The right side of a spraying drone's nose has an open gap between the upper deck and the nose cover, and this panel covers most of it. It stands on the deck, held by two M3 screws 197 mm apart. Seen from the front screw, the nose shell begins 37 mm ahead. The cover's rim is 47 mm above the deck at that end, 60 mm at 75 mm behind the screw, and 90 mm at 110 mm behind. At the rear screw the tank's lower edge passes just overhead, 4 mm above the deck at its lowest, and the tank's side stands close behind the panel. The tank lifts out, and its lower edge has a 12 mm radius. The panel faces sun, spray, rotor wash and knocks from hands. It is needed 3,000 times a year.

ASA keeps its toughness in sunlight, and 3,000 a year carry a mould. The panel is a shallow tray with 2.5 mm walls, 12 mm deep, open to the inside. Its upper edge follows the cover's rim about 2 mm below it, and it ends 2 mm short of the nose shell.

A raised band, 5 mm high, runs across the face. It is hollow behind, so the wall stays even and does not sink, and the fold stiffens the panel.

Two feet reach inward onto the deck. They are only 2.1 mm thick, so that a low screw head still passes under the tank's edge. Two gussets brace each foot. They meet the face 1.5 mm thick, because 2.2 mm would be nearly as thick as its 2.5 mm wall and leave sink marks. They thin to 1 mm at the foot's inner end, so that they draw. The rear foot needs its pair as much as the front one. The tank's side backs the panel there, but only against a push inward, and only while the tank is in. With the tank out, a push of 50 N at 25 mm above the foot bends it with 1,250 N mm. Without gussets that would put about 106 MPa in its section of 16 by 2.1 mm, and ASA yields near 45 MPa. The rear gussets are 10 mm high at the tray's rim and fall to the foot's inner end. They bring the stress to about 35 MPa at the edge of the screw's head, and pass about 2 mm under the tank's rounded edge. Behind the face they run on into the band's hollow, since a gap left there could not be moulded. The screw holes are drilled after moulding, which saves two slides in the tool.

The model, in CadQuery:

```python
"""Fairing right. x runs forward along the panel, with the front screw at x = 75; y runs up from the deck, and z points outward from the tray's open rim."""

from math import radians, tan
import cadquery as cq

Z = cq.Vector(0, 0, 1)


def corners(x, y, cx=0, cy=0):
    return [(cx + x, cy + y), (cx - x, cy + y), (cx - x, cy - y), (cx + x, cy - y)]


SHELL_WALL = 2.5
FAIRING_DEPTH = 12
FAIRING_SCREWS = (-122, 75)
FAIRING_SCREW_Z = -6
FAIRING_FOOT = 2.1
FAIRING_PLAN = [(-140, 0), (-68, 0), (-34, 28), (3, 0), (110, 0), (110, 45.5), (-1, 58), (-25, 80), (-78, 67), (-140, 12)]
STRUT_PLAN = [(-135, 3), (-110, 3), (-58, 41), (-9, 57), (-27, 75), (-76, 63), (-135, 11)]
STRUT_HOLLOW, STRUT_FILLET = [(-133, 3), *STRUT_PLAN[1:-1], (-133, 13)], 0.8
STRUT_RIB = [(-100, 3), (-88, 3), (-51, 31), (-8, 48), (-8, 54), (-55, 36)]


def outline(points, z, radius=0):
    """A closed wire through the points at height z, with its corners rounded by the radius."""
    wire = cq.Wire.makePolygon([cq.Vector(x, y, z) for x, y in points], close=True)
    return wire.fillet2D(radius, wire.Vertices()) if radius else wire


def inset(points, by):
    """The counter-clockwise outline moved inward."""
    count, out = len(points), []
    for k, p in enumerate(points):
        here = cq.Vector(*p)
        a = (here - cq.Vector(*points[k - 1])).normalized()
        b = (cq.Vector(*points[(k + 1) % count]) - here).normalized()
        q = here + Z.cross(a + b) * (by / (1 + a.dot(b)))
        out.append((q.x, q.y))
    return out


def loft(wires):
    return cq.Workplane(obj=cq.Solid.makeLoft(wires, True))


def slab(points, start, end, draft, radius=0):
    """An extrusion that narrows from start to end by the draft."""
    far = inset(points, abs(end - start) * tan(radians(draft)))
    return loft([outline(points, start, radius), outline(far, end, radius)])


fairing = slab(FAIRING_PLAN, 0, FAIRING_DEPTH, 1)
fairing = fairing.union(slab(STRUT_PLAN, FAIRING_DEPTH, FAIRING_DEPTH + 5, 40))
# the foot of the strut, where it meets the panel
fairing = fairing.edges(
    cq.selectors.BoxSelector((-136, 2, FAIRING_DEPTH - 0.1), (-8, 76, FAIRING_DEPTH + 0.1), boundingbox=True)
).fillet(STRUT_FILLET)
fairing = fairing.union(slab(STRUT_RIB, FAIRING_DEPTH, FAIRING_DEPTH + 1, 40))

# the hollow of the tray, with a blend round its far end
hollow = slab(inset(FAIRING_PLAN, SHELL_WALL), 0, FAIRING_DEPTH - SHELL_WALL, 1, radius=2)
fairing = fairing.cut(hollow.faces(">Z").edges().fillet(SHELL_WALL / 2))

# the hollow of the strut
ceiling = FAIRING_DEPTH + 5 - SHELL_WALL
fairing = fairing.cut(slab(inset(STRUT_HOLLOW, 1), FAIRING_DEPTH - SHELL_WALL, ceiling, 40))
fairing = fairing.edges(
    cq.selectors.BoxSelector((-150, -10, ceiling - 0.1), (150, 100, ceiling + 0.1), boundingbox=True)
).fillet(SHELL_WALL / 2)

for x in FAIRING_SCREWS:
    fairing = fairing.union(slab(corners(8, FAIRING_FOOT / 2, x, FAIRING_FOOT / 2), 0, 2 * FAIRING_SCREW_Z, 0.6))  # foot

for x in (FAIRING_SCREWS[1] - 6, FAIRING_SCREWS[1] + 6):  # gussets on the front foot
    fairing = fairing.union(loft([
        outline(corners(w, h, x, h + 0.5), z)
        for w, h, z in ((0.75, 11, FAIRING_DEPTH - 2), (0.5, 1.2, 2 * FAIRING_SCREW_Z + 0.5))
    ]))
# both sides of the front gussets, along the panel
floor = FAIRING_DEPTH - SHELL_WALL
fairing = fairing.edges(
    cq.selectors.BoxSelector((FAIRING_SCREWS[1] - 8, 5, floor - 0.1), (FAIRING_SCREWS[1] + 8, 20, floor + 0.1))
).fillet(SHELL_WALL / 4)

for x in (FAIRING_SCREWS[0] - 5, FAIRING_SCREWS[0] + 5):  # gussets on the rear foot: under the tank's edge, and on into the band's hollow
    fairing = fairing.union(loft([
        outline(corners(w, (top - low) / 2, x, (top + low) / 2), z)
        for w, low, top, z in (
            (0.75, 6.5, 12, FAIRING_DEPTH + 3),
            (0.68, 1.5, 11.2, FAIRING_DEPTH - 3),
            (0.61, 0.5, 10.6, 1),
            (0.5, 0.5, 2.9, 2 * FAIRING_SCREW_Z + 0.5),
        )
    ]))

# screw holes
fairing = fairing.cut(
    cq.Workplane("XZ", origin=(0, -0.5, 0))
    .pushPoints([(x, FAIRING_SCREW_Z) for x in FAIRING_SCREWS])
    .circle(3.4 / 2)
    .extrude(-5.5)
)

result = fairing
```
